A touchscreen sits in the glass front door of a cabinet row, between an upper and a lower pane. This part fills the gap in the glass and carries the screen. The door's two stiles leave a recess 398 wide and 11 deep, with 2.5 mm radii in its rear corners; the panel is welded there. It takes up 216 mm of the door's height. The upper pane, 5 thick and 1 kg, stands on it between 4 and 9 mm behind the front face.

The screen measures 275 x 190 and weighs 0.75 kg. From the panel's centre, its M5 threads are at x = ±110, z = ±70, and its cable leaves at the centre with a plug that needs 30 mm. A finger may press with 50 N. We build 300 a year, for indoor use.

Pressing the screen must not make it give. A flat 1.5 mm sheet across 393 mm would bend about 5 mm under 50 N at its middle. Flanges 11 deep along top and bottom bring that down to about 0.3 mm, so the panel is a shallow channel in 1.5 mm steel, laser cut and folded.

The flanges do two more things. They reach the rear of the recess, where they are welded, and the top one is a sill for the upper pane: its flat begins 3 mm behind the face, and the glass at 4.

The width of 393 leaves 2.5 mm at each side, to clear the radii in the recess. Four 5.5 holes take the screen's screws, and a 30 hole passes the plug. The panel is powder coated with the door.

The model, in CadQuery:

```python
"""Screen panel."""

import cadquery as cq

SKIN = 1.5
SKIN_R = 2.5
CLEAR = 5.5
DOOR_W = 592
STILE_W = 97
LIP_Y = 11
GLASS_X = DOOR_W / 2 - STILE_W
SCREEN_PANEL_H = 216
SCREEN_SCREWS = [(x, z) for x in (-110, 110) for z in (-70, 70)]

half, flange = SCREEN_PANEL_H / 2, LIP_Y
length = 2 * (GLASS_X - SKIN_R)
bend = 2 * SKIN  # outside radius of the folds

panel = (
    cq.Workplane("YZ")
    .workplane(offset=-length / 2)
    .moveTo(flange, half)
    .lineTo(bend, half)
    .tangentArcPoint((0, half - bend), relative=False)
    .lineTo(0, -half + bend)
    .tangentArcPoint((bend, -half), relative=False)
    .lineTo(flange, -half)
    .lineTo(flange, -half + SKIN)
    .lineTo(bend, -half + SKIN)
    .tangentArcPoint((SKIN, -half + bend), relative=False)
    .lineTo(SKIN, half - bend)
    .tangentArcPoint((bend, half - SKIN), relative=False)
    .lineTo(flange, half - SKIN)
    .close()
    .extrude(length)
)

holes = (
    cq.Workplane("XZ")
    .pushPoints(SCREEN_SCREWS)
    .circle(CLEAR / 2)
    .pushPoints([(0, 0)])
    .circle(30 / 2)
    .extrude(-SKIN)
)

result = panel.cut(holes)
```
